Wound against a steel tank wall, this screw lifts one side of a magnetic carriage by 20 mm, so that a worker can then tip the carriage off by hand. All heights are from the wall with the screw parked: it runs in an M8 × 1.25 thread that lies between 48 and 68 mm, and below that it carries a handwheel with a 6 mm bore from 30 to 48 mm, tight against the thread's lower end and held by a 2.5 mm cross pin at 34 mm. It pushes with up to 850 N while it is turned with 0.7 N m on bare or painted plate, among water and garnet, and 300 are needed a year.

The tip grinds on steel plate under load, and the whole screw lives in the wet. I turn it from 17-4PH bar bought already aged, which is stainless and yields at 1,000 MPa, so nothing has to be hardened or coated afterwards.

A plain nose of 5.96 mm takes the handwheel, whose end bears on the step up to the M8 thread. The nose runs 4 mm beyond the hub, so the tip meets the wall and the wheel never does. Its smallest sections, at the pin's hole and the point, have about 13 mm²: 850 / 13 = 65 MPa. The point is narrowed to 4 mm, which keeps its friction on the plate small.

Parked, the tip is 26 mm above the wall. With the lift of 20 mm that makes 46 mm of travel. The thread is 63 mm long, so at full lift 63 − 46 = 17 mm of it still sit in the fixed thread. In all the screw measures 85 mm.

CAD program (CadQuery, mm):

```python
"""Jack screw."""

import cadquery as cq

JACK_FOOT = 48
JACK_THREAD = (8, 1.25)
JACK_L = 85
JACK_TIP = 26
JACK_NOSE_D, JACK_POINT_D, JACK_PIN_Z = 6, 4, 34
SLIP = 0.04
PIN_D = 2.5


def cross_hole(d, z, reach=20):
    return cq.Workplane("XZ").center(0, z).circle(d / 2).extrude(reach, both=True)


def turned(*corners):
    """A turned piece, from (diameter, z) corners."""
    return (
        cq.Workplane("XZ")
        .polyline([(d / 2, z) for d, z in corners])
        .close()
        .revolve(360, (0, 0), (0, 1))
    )


def relief(thread):
    """Depth on the diameter of a thread's relief."""
    return 1.5 * thread[1]


d, depth, nose, top = JACK_THREAD[0], relief(JACK_THREAD), JACK_NOSE_D - SLIP, JACK_TIP + JACK_L

result = turned(
    (0, JACK_TIP), (JACK_POINT_D, JACK_TIP), (nose, JACK_TIP + 1), (nose, JACK_FOOT), (d, JACK_FOOT),
    (d, top - depth / 2), (d - depth, top), (0, top),
).cut(cross_hole(PIN_D, JACK_PIN_Z))
```
